Join a sheet-metal laser hood to its extractor fan; 25 are needed a year, with little money for tooling. The hood's open end is 150 mm wide and 154 mm high outside, in 1.5 mm sheet, with 3.4 mm screw holes in each side 22 mm in from the end, 44 and 124 mm above its foot. The lips of its lid hang 18 mm down inside both sides. The fan's round frame is 150 mm across, centred 88 mm above the foot and 90 mm beyond the hood. It weighs 0.8 kg and has M4 holes 81 mm either side of its centre. About 0.05 m³/s of air passes, up to 15 K above the room.

The shape changes from square to round and rises 11 mm on the way. Folded sheet would need many bends and a seam, and a mould can't be paid for by 25 pieces a year. I print it in PA12 powder, which needs no tool or supports, and paint it pale grey.

The wall is nominally 3 mm. The fan hangs about 109 mm from the hood, so it loads the joint with only 0.9 N m.

Two tabs, 6 mm thick and 100 mm tall, reach 34 mm inside the hood and lie against its sides. Each holds two threaded M3 inserts, so the screws go in from outside. At the round end, two ears take the fan's level pair of M4 screws.

CAD program (CadQuery, mm):

```python
"""Fan duct."""

import math
import cadquery as cq

BOTH = (-1, 1)
CLEARANCE = {3: 3.4, 4: 4.5, 5: 5.5, 6: 6.6, 8: 9, 10: 11}

SHEET = 1.5
HOOD_W = 150
HOOD_H = 154
LID_LIP = 18
DUCT_L = 90
DUCT_WALL = 3
DUCT_TAB = 34
FAN_D = 150
FAN_H = 88
FAN_EARS = 81
INSERT_L = 6
DUCT_SCREW_D = 3
DUCT_SCREWS = [(-22, z) for z in (44, 124)]
FAN_SCREW_D = 4
FAN_HOLES = [(s * FAN_EARS, 0) for s in BOTH]  # the two level ears hold the fan on its duct

HOOD_HALF = HOOD_W / 2 - SHEET


def duct_body(wall):
    """A loft from the rounded square of the hood to the round mouth at the fan."""
    y, z, r = HOOD_W / 2 - wall, HOOD_H / 2 - wall, 6 - wall
    k = r * (1 - math.sqrt(0.5))
    square = (
        cq.Workplane("YZ", origin=(0, 0, HOOD_H / 2))
        .moveTo(-y, r - z)
        .threePointArc((k - y, k - z), (r - y, -z))
        .lineTo(y - r, -z)
        .threePointArc((y - k, k - z), (y, r - z))
        .lineTo(y, z - r)
        .threePointArc((y - k, z - k), (y - r, z))
        .lineTo(r - y, z)
        .threePointArc((k - y, z - k), (-y, z - r))
        .close()
    )

    def rim(turn):
        a = math.radians(turn)
        radius = FAN_D / 2 - wall
        return radius * math.cos(a), radius * math.sin(a) + FAN_H - HOOD_H / 2

    turns = [-160, -110, -70, -20, 20, 70, 110, 160, 200]
    mouth = square.workplane(offset=DUCT_L).moveTo(*rim(turns[0]))
    for a, b in zip(turns, turns[1:]):
        mouth = mouth.threePointArc(rim((a + b) / 2), rim(b))
    return mouth.close().loft(ruled=True)


def make_duct():
    fan_face = cq.Workplane("YZ", origin=(DUCT_L, 0, FAN_H))
    ears = (
        fan_face.pushPoints([(0.9 * y, z) for y, z in FAN_HOLES])
        .slot2D(0.2 * FAN_EARS + 12, 12)
        .extrude(-DUCT_WALL)
    )
    fan_holes = (
        fan_face.pushPoints(FAN_HOLES)
        .circle(CLEARANCE[FAN_SCREW_D] / 2)
        .extrude(-DUCT_WALL)
    )

    tab = (
        cq.Workplane("XY", origin=(-DUCT_TAB, HOOD_HALF - INSERT_L, 34))
        .box(DUCT_TAB + 5, INSERT_L, HOOD_H - LID_LIP - 2 - 34, centered=False)
    )
    inserts = (
        cq.Workplane("XZ")
        .pushPoints(DUCT_SCREWS)
        .circle((DUCT_SCREW_D + 1) / 2)
        .extrude(-HOOD_W / 2)
    )
    tab = tab.cut(inserts)

    return (
        duct_body(0)
        .union(ears)
        .cut(duct_body(DUCT_WALL))
        .union(tab)
        .union(tab.mirror("XZ"))
        .cut(fan_holes)
    )


result = make_duct()
```
